- Keeps an aluminium piston from touching the hard anodised bore of an air cylinder.
- Bore: 80 mm. Piston: 79.4 mm across.
- It sits in a piston groove 77 mm in diameter and 5 mm wide, and must get there over the piston's end.
- It slides 30 mm each way with the piston, lightly greased, in dry air at up to 10 bar.
- Side load is small: the rod has its own bush. Sealing is done elsewhere.
- 400 a year.

The ring has to slide on a hard coat without scratching it and spring open over the piston, so I choose acetal. It is turned and then split.

At 79.8 mm outside it has 0.1 mm of room to the bore on each side, while the piston has 0.3 mm. The ring therefore touches first. Inside it matches the 77 mm groove, which makes the wall 1.4 mm. A width of 4.8 mm leaves 0.2 mm in the groove.

The single 2 mm split lets it open for fitting and gives the plastic somewhere to grow when it warms. The split also passes air, which does no harm because this ring doesn't seal.

CAD program (CadQuery, mm):

```python
"""Wear ring."""

import cadquery as cq

SIDE_PLAY = 0.1  # of a ring in its groove
WEAR_GROOVE = (77, 19, 5)
WEAR_D, WEAR_SPLIT = 79.8, 2


def ring(outer, inner, height):
    return cq.Workplane("XY").circle(outer / 2).circle(inner / 2).extrude(height)


def split_ring(outer, inner, height, gap):
    split = cq.Workplane("XY").box(outer, gap, height, centered=(False, True, False))
    return ring(outer, inner, height).cut(split)


d, _, width = WEAR_GROOVE

result = split_ring(WEAR_D, d, width - 2 * SIDE_PLAY, WEAR_SPLIT)
```
